- Main plate of a cassette elevator; 120 a year, clean room.
- Datum: middle of front top edge, y back.
- Legs: inner faces 196 apart, y 64–230; M6 side screws at y 74, 220, 6 below top. Jack bolts push up at (±83,74), (±83,220).
- Front column on top: M4 from below (±20,9), (±20,19); 4 mm dowels (±8,11).
- Rear column: M4 (±11,150.5), (±11,161.5); dowels (0,150.5), (0,161.5).
- Lift screw (0,73): two 8x16x5 bearings, 250 N either way; cover plate, M3 (±12.5,64.5), (±12.5,81.5).
- NEMA 23 motor on top (54.6,131.5), sliding ±2 at 47° to x.
- M4: (0,48), (−43,62), (−43,118), (±12,41), (−59,217), (−11,217), (−65,150), (32,207.5).
- M3: top (46.5,64), (86.5,64); underside (−64.5,100), (−46.5,100).
- Cables: 12 mm (±33.5,11); 18 mm (55,180), (−79,180); plugs 20x10 at (±16.5,28.5), turned ±30°; 14 mm bush (−10,198).

Nearly everything bolts to this plate, so positions matter more than strength. Milling from 6061 plate puts the bearing seat, dowel holes and motor slots in two set-ups. The side threads follow in a jig.

The screw's bearings settle the thickness. Two of them fill a seat 10 mm deep, and a 2 mm lip below, bored to 14 mm, carries their outer rings: 12 mm in all. At 250 N the lip shears at 250 / (π x 16 x 2) = 2.5 MPa. The same 12 mm leaves 3 mm of metal above and below each M6 side thread.

The motor's pilot and screw holes are slots along the belt's line, so sliding the motor tightens the belt. Pockets 7.2 mm wide underneath keep its M4 nuts from turning.

Column screws are sunk 4.5 mm into the underside. Dowels are pressed in here and slip into the columns. The plate is 230 mm long, level with the legs' rear ends, and its front corners are clipped.

The part in CadQuery (millimetres):

```python
"""Deck. Origin: the middle of the front top edge."""

import math
import cadquery as cq

PITCH = {2: 0.4, 3: 0.5, 4: 0.7, 5: 0.8, 6: 1}
CLEAR = {3: 3.4, 4: 4.5, 5: 5.5, 6: 6.6}  # ISO 273 medium
SINK = {3: 6.5, 4: 8}  # counterbores
TAP_ROOM = 3  # pitches of drilled hole under a blind thread
LEAD_IN = 0.4  # chamfer at bearing seats and dowel holes
DOWEL_TIGHT = 3.98
LEG_X, LEG_Y = 101, 147  # outer face, middle
LEG_T = 3
SIDE_SCREW_Y = 73
DECK_T = 12
DECK_L = 230
DECK_W = 2 * (LEG_X - LEG_T)
DECK_FRONT_W, DECK_CORNER_Y = 128, 36
SIDE_TAP = 14
HARNESS_X, HARNESS_Y, HARNESS_D = 33.5, 11, 12
DECK_M3_TAP, COLUMN_SCREW_SINK = 7.5, 4.5
COLUMN_SCREWS = [(x, y) for x in (-20, 20) for y in (9, 19)]
COLUMN_DOWELS = [(-8, 11), (8, 11)]
SCREW_Y = 73
THRUST_BEARING = (8, 16, 5)
THRUST_SEAT, THRUST_SHOULDER_D = 2 * THRUST_BEARING[2], 14
RETAINER_SCREWS = [(x, y) for x in (-12.5, 12.5) for y in (-8.5, 8.5)]
TOOTH_PITCH = 2
PULLEY_TEETH = 20
BELT_TEETH = 100
LIFT_CENTRES, LIFT_BELT_ANGLE, TENSION_TRAVEL = (BELT_TEETH - PULLEY_TEETH) * TOOTH_PITCH / 2, 47, 4
BUMPER_Y = 48
LIFT_MOTOR_X = LIFT_CENTRES * math.cos(math.radians(LIFT_BELT_ANGLE))
LIFT_MOTOR_Y = SCREW_Y + LIFT_CENTRES * math.sin(math.radians(LIFT_BELT_ANGLE))
LIFT_MOTOR_HOLES = 47.14
LIFT_MOTOR_SCREWS = [(LIFT_MOTOR_X + i * LIFT_MOTOR_HOLES / 2, LIFT_MOTOR_Y + j * LIFT_MOTOR_HOLES / 2) for i in (-1, 1) for j in (-1, 1)]
PILOT_SLOT_W, NUT_POCKET_W, NUT_POCKET_L, NUT_POCKET_D = 38.3, 7.2, 14, 6  # for the NEMA 23 pilot and M4 nuts
GUARD_SCREWS = [(-12, 41), (12, 41)]
SHAFT_Y = (14, 88, 156)
REAR_SCREWS = [(x, y) for x in (-11, 11) for y in (-5.5, 5.5)]  # from its middle
REAR_DOWELS = [(0, -5.5), (0, 5.5)]
MOTOR_BLOCK_X = -37.5
MOTOR_BLOCK_T = 11
MOTOR_BLOCK_MID = MOTOR_BLOCK_X - MOTOR_BLOCK_T / 2
MOTOR_BLOCK_SCREW_Y = (62, 118)
BELT_MOTOR_X = MOTOR_BLOCK_X - MOTOR_BLOCK_T
BELT_MOTOR_Y = SHAFT_Y[2]
BELT_MOTOR_S = 42.3
BELT_PLUG, BELT_PLUG_BACK = (14, 6, 10), 30.5  # its middle lies this far behind the motor's face
BOARD_X = 66.5
BOARD_Y = 64
BOARD_HOLES = 40
LOOM_X, LOOM_Y = (-56, -38), 100  # the home sensor's lead and the board's link plug into the loom under the deck
LOOM_LUG_X = -8.5
PLUG_X = -35
PLUG_BRACKET_SCREWS = [(PLUG_X - 24, 217), (PLUG_X + 24, 217)]
EARTH_AT = (-65, 150)
CABLE_HOLES = {"lift": (55, 180), "belt": (BELT_MOTOR_X - BELT_PLUG_BACK, BELT_MOTOR_Y + (BELT_MOTOR_S + BELT_PLUG[1]) / 2)}
CABLE_HOLE_D = 18  # passes a motor's plug
LEAD_SLOT_X, LEAD_SLOT_Y, LEAD_SLOT, LEAD_SLOT_ANGLE = 16.5, 28.5, (20, 10), 30  # pass the sensors' plugs behind the column
LOOP_X = -10
LOOP_Y = 198
BUSH = (12, 14, 12)
P_CLIP_SCREW = 9.5
LOWER_CLIP_X = 32


def both_sides(right):
    """A closed outline from its right half."""
    return [*right, *[(-x, y) for x, y in reversed(right)]]


def blind_thread(m, depth):
    """A cutter that goes down from the origin."""
    core_d = m - PITCH[m]
    core_depth = depth + TAP_ROOM * PITCH[m]
    return (
        cq.Workplane("XZ")
        .polyline([
            (0, 0),
            (m / 2, 0),
            (m / 2, -depth),
            (core_d / 2, -depth),
            (core_d / 2, -core_depth),
            (0, -core_depth - 0.3 * core_d),
        ])
        .close()
        .revolve(360, (0, 0), (0, 1))
    )


DECK_OUTLINE = both_sides([(DECK_FRONT_W / 2, 0), (DECK_W / 2, DECK_CORNER_Y), (DECK_W / 2, DECK_L)])
DECK_HOLES = [(-HARNESS_X, HARNESS_Y, HARNESS_D), (HARNESS_X, HARNESS_Y, HARNESS_D), *[(x, y, CABLE_HOLE_D) for x, y in CABLE_HOLES.values()]]
DECK_M4 = [(0, BUMPER_Y), *[(MOTOR_BLOCK_MID, y) for y in MOTOR_BLOCK_SCREW_Y], *GUARD_SCREWS, *PLUG_BRACKET_SCREWS, EARTH_AT, (LOWER_CLIP_X, LOOP_Y + P_CLIP_SCREW)]
DECK_SCREWS = [*COLUMN_SCREWS, *[(x, SHAFT_Y[2] + y) for x, y in REAR_SCREWS]]  # up into both columns
DECK_DOWELS = [*COLUMN_DOWELS, *[(x, SHAFT_Y[2] + y) for x, y in REAR_DOWELS]]
STANDOFF_AT = [(BOARD_X + i * BOARD_HOLES / 2, BOARD_Y) for i in (-1, 1)]
DECK_M3 = [*[(x, SCREW_Y + y) for x, y in RETAINER_SCREWS], *STANDOFF_AT]
SIDE_SCREWS = [(i, LEG_Y + j * SIDE_SCREW_Y) for i in (-1, 1) for j in (-1, 1)]
LOOM_SCREWS = [(x + LOOM_LUG_X, LOOM_Y) for x in LOOM_X]

deck = cq.Workplane("XY").polyline(DECK_OUTLINE).close().extrude(-DECK_T)
for x, y, d in DECK_HOLES:
    deck = deck.pushPoints([(x, y)]).hole(d)
for i in (-1, 1):
    deck = deck.pushPoints([(i * LEAD_SLOT_X, LEAD_SLOT_Y)]).slot2D(*LEAD_SLOT, i * LEAD_SLOT_ANGLE).cutBlind(-DECK_T)

# the lift motor slides along its belt
deck = (
    deck.pushPoints([(LIFT_MOTOR_X, LIFT_MOTOR_Y)])
    .slot2D(TENSION_TRAVEL + PILOT_SLOT_W, PILOT_SLOT_W, LIFT_BELT_ANGLE)
    .cutBlind(-DECK_T)
    .pushPoints(LIFT_MOTOR_SCREWS)
    .slot2D(TENSION_TRAVEL + CLEAR[4], CLEAR[4], LIFT_BELT_ANGLE)
    .cutBlind(-DECK_T)
)

# pockets that keep the motor's nuts from turning
underside = cq.Workplane("XY", origin=(0, 0, -DECK_T))
deck = deck.cut(
    underside.pushPoints(LIFT_MOTOR_SCREWS)
    .slot2D(NUT_POCKET_L, NUT_POCKET_W, LIFT_BELT_ANGLE)
    .extrude(NUT_POCKET_D)
)

# H7 seat of the two 688 bearings
deck = (
    deck.pushPoints([(0, SCREW_Y)])
    .hole(THRUST_SHOULDER_D)
    .pushPoints([(0, SCREW_Y)])
    .cskHole(THRUST_BEARING[1], THRUST_BEARING[1] + 2 * LEAD_IN, 90, THRUST_SEAT)
)

# H7 seat of the bush
deck = deck.pushPoints([(LOOP_X, LOOP_Y)]).cskHole(BUSH[1], BUSH[1] + 2 * LEAD_IN, 90)

deck = (
    deck.pushPoints(DECK_DOWELS)
    .cskHole(DOWEL_TIGHT, DOWEL_TIGHT + 2 * LEAD_IN, 90)
    .pushPoints(DECK_M4)
    .hole(4)
    .pushPoints(DECK_SCREWS)
    .hole(CLEAR[4])
    .cut(underside.pushPoints(DECK_SCREWS).circle(SINK[4] / 2).extrude(COLUMN_SCREW_SINK))
)

m3_thread = blind_thread(3, DECK_M3_TAP)
for x, y in DECK_M3:
    deck = deck.cut(m3_thread.translate((x, y, 0)))
for x, y in LOOM_SCREWS:
    deck = deck.cut(m3_thread.rotate((0, 0, 0), (1, 0, 0), 180).translate((x, y, -DECK_T)))

m6_thread = blind_thread(6, SIDE_TAP)
for i, y in SIDE_SCREWS:
    deck = deck.cut(m6_thread.rotate((0, 0, 0), (0, 1, 0), i * 90).translate((i * DECK_W / 2, y, -DECK_T / 2)))

result = deck
```
